In the turning base of a robot arm, a belt pulley sits below a plate and a strain wave reducer above it. Design the shaft that joins them. Heights are from the plate's underside.

- Pulley: 20 mm bore, from -17 to -1, with its own set screw. The belt pulls sideways with up to 40 N at -5.5.
- Bearing 6804 (20 × 32 × 7) in the plate, from 1 to 8. Its inner ring is 23.8 mm across.
- Reducer input: a tube 20 mm outside, reaching down to 33, with a flat 9.5 mm from the axis between 33 and 43. The reducer's case begins at 47.
- A cable sleeve, 11 mm outside, hangs from the arm down the middle to -20. Nothing that spins may touch it.

Around the shaft there is room for 50 mm across above the plate. Peak torque is 0.36 N m, speed 810 rpm, under covers. One per arm, 100 a year.

The cable sleeve makes this a tube. A 14 mm bore leaves 1.5 mm all round the sleeve and a 3 mm wall inside the 20 mm pulley and bearing.

With 0.36 N m to carry, strength decides nothing, so I take 6061 aluminium for low inertia and quick turning.

Above the bearing the shaft steps up to 23 mm. That shoulder rests on the inner ring and stays inside its 23.8 mm edge.

The top widens to 27 mm round a 20.02 mm socket, 10 deep, for the reducer's input tube. The widening gives an M4 set screw 3.5 mm of thread at height 38, in the middle of the flat. The torque asks only 0.36 / 0.0095 = 38 N there. The shaft ends at 43, 4 mm below the reducer's case.

It is turned from bar, bored, then cross-tapped.

The part in CadQuery (millimetres):

```python
"""Input shaft."""

import cadquery as cq

INPUT_SHAFT = [(7, -17), (9.6, -17), (10, -16.6), (10, 8), (11.5, 8), (11.5, 26), (13.5, 28), (13.5, 42.7), (13.2, 43), (10.3, 43), (10.01, 42.7), (10.01, 33), (7, 33)]
SET_SCREW_Z = 38

set_screw = cq.Workplane("YZ", origin=(14, 0, SET_SCREW_Z)).circle(4 / 2).extrude(-6)

part = (
    cq.Workplane("XZ")
    .polyline(INPUT_SHAFT)
    .close()
    .revolve(360, (0, 0), (0, 1))
    .cut(set_screw)
)

result = part
```
